Background: the start key of a floor-cleaning robot lies flush in its top and works a small switch below. Depths are measured down from the robot's top face, plan positions from the key's centre.

- It shows through an oval opening, 17.5 × 26 mm, in a deck whose underside is 3.5 mm down.
- The switch's plunger ends 5.2 mm down, on the centre. It needs 1.6 N and moves 0.25 mm.
- Under the deck there is a pocket 24 mm wide, reaching 16 mm behind the centre and 27 mm ahead of it. A lamp's light guide stands in it from 17.8 mm ahead, and a rib that grips the board's lead from 13.5 mm behind, 7 mm to the right of the centre line.
- It must work when pressed anywhere, and stay in when the robot is turned over.
- It is fitted from below, before the switch's board.
- Indoor dust and damp fingers; 60,000 a year.

The key has to be caught from below, so it is a cap with a flange. The cap is 17 × 25.5 mm, which leaves 0.25 mm all round in the opening. The flange is 20 × 28.5 mm: 1.25 mm wider than the opening on each side, so the key can't fall out, yet it fits the 24 mm pocket, and its round end clears the lead's rib by 1.5 mm.

The flange's upper face lies 4 mm down, 0.5 mm under the deck. If someone presses one end, the far end rises that half millimetre, meets the deck and becomes the pivot, so the middle still goes down.

A 2.4 mm stem reaches the plunger at 5.2 mm. The cap is hollowed to a 1.5 mm skin, so the top doesn't sink as it cools. A round stem would spoil that: its root would be 2.5 mm thick, 1.7 times the skin, and a sink mark would show in the middle of the key. So the stem is a cross of two ribs, 2.4 mm wide and 0.8 mm thick at the root, about half the skin.

It is moulded in ABS and draws straight out of an open-and-shut tool. The gate is on the flange, where nobody sees it.

The part in CadQuery (millimetres):

```python
"""Button. The key's centre is at x = y = 0; z runs up from the floor, and the robot's top face is at HEIGHT."""

import cadquery as cq

DRAFT = 0.5  # degrees, on moulded walls
THIN = 1.5
SMALL_ROUND = 0.8
HEIGHT = 73.5
DECK = 70
KEY = (17, 25.5)
KEY_BOARD_Z = 62.8


def oval(z, width, length):
    return cq.Workplane("XY", origin=(0, 0, z)).slot2D(length, width, 90)


KEY_FOOT = KEY_BOARD_Z + 1.2 + 4.3  # top of the tactile switch
KEY_FLANGE = DECK - 1.6, DECK - 0.5


def make_button():
    # it rides on the switch; the flange keeps it in
    flange = oval(KEY_FLANGE[0], KEY[0] + 3, KEY[1] + 3).extrude(KEY_FLANGE[1] - KEY_FLANGE[0])
    key = oval(KEY_FLANGE[1], *KEY).extrude(HEIGHT - KEY_FLANGE[1], taper=DRAFT)
    button = flange.union(key).faces(">Z").edges().fillet(0.4)

    cavity = (
        oval(DECK - 2, KEY[0] - 3, KEY[1] - 3)
        .extrude(HEIGHT - THIN - (DECK - 2), taper=DRAFT)
        .faces(">Z")
        .edges()
        .fillet(SMALL_ROUND)
    )
    button = button.cut(cavity)

    # the stem: crossed ribs, too thin to leave a sink mark
    for size in ((2.4, 0.8), (0.8, 2.4)):
        rib = (
            cq.Workplane("XY", origin=(0, 0, HEIGHT - 1))
            .rect(*size)
            .extrude(KEY_FOOT - (HEIGHT - 1), taper=DRAFT)
        )
        button = button.union(rib)
    return button


result = make_button()
```
